Two small fans must blow up through a finned heat sink inside a drone's beam. This part holds them. Datum: on the supporting wall, under the sink's middle; x along the wall, y out from it, z up, in mm.

- Sink: its underside is at z 1, with fins from y 4 to 28 and x ±53.
- Fans: 30 × 30 × 10, 12 V, with Ø27.6 openings and screw holes on a 24 square.
- Wall: two 3.4 holes at x ±39, z −5, with screws coming from behind.
- Room: x ±69, y 0 to 35, down to z −20.
- Load: two fans of 8 g, with rotor vibration.
- Warm, dusty air.
- 24 a year.

The fans must lie flat under the fins, while the only support is an upright wall. The tray is therefore a shelf, 86 × 33 × 6 mm, with a lug at each end for the wall screws.

Fan centres are at x ±18 and y 18, so both fans sit mostly under the fins, 6 mm apart. The 27.6 mm openings match the fans and leave their air path free. Each fan has two 2.9 × 16 tapping screws from below, at opposite corners, which cut their own thread in the shelf. Past the 10 mm fan they reach 6 mm, flush with the shelf's top; less the 2.3 mm point, that is 3.7 mm of full thread, plenty for a fan of 8 g. Longer screws won't do, since the sink is only 1 mm above.

The lugs are 10 mm high and 12 mm deep, enough for a 10 mm pilot hole at z −5. They stand 2 mm clear of the fans' sides.

The load is tiny and the number small, so PA12 printed from powder does it in one piece, with no inserts.

The model, in CadQuery:

```python
"""Fan tray."""

import cadquery as cq

FAN = 30
FAN_HOLES = 24
FAN_X = 18
FAN_Y = 18
TRAY_T = 6
TRAY_SCREW = 39
SIDES = (-1, 1)  # signs for the tray's two ends, and for a fan's opposite corners
PILOT = 2.3  # for a 2.9 tapping screw

FAN_SCREWS = [(s * FAN_X + k * FAN_HOLES / 2, FAN_Y + k * FAN_HOLES / 2) for s in SIDES for k in SIDES]

tray = (
    cq.Workplane("XY")
    .moveTo(0, (FAN_Y + FAN / 2) / 2)
    .rect(2 * TRAY_SCREW + 8, FAN_Y + FAN / 2)
    .extrude(-TRAY_T)
    .pushPoints([(s * TRAY_SCREW, 6) for s in SIDES])
    .rect(8, 12)
    .extrude(-10)
    .pushPoints([(s * FAN_X, FAN_Y) for s in SIDES])
    .circle((FAN - 2.4) / 2)
    .cutBlind(-TRAY_T)
    .pushPoints(FAN_SCREWS)
    .circle(PILOT / 2)
    .cutBlind(-TRAY_T)
    .copyWorkplane(cq.Workplane("XZ"))
    .pushPoints([(s * TRAY_SCREW, -5) for s in SIDES])
    .circle(PILOT / 2)
    .cutBlind(-10)
)

result = tray
```
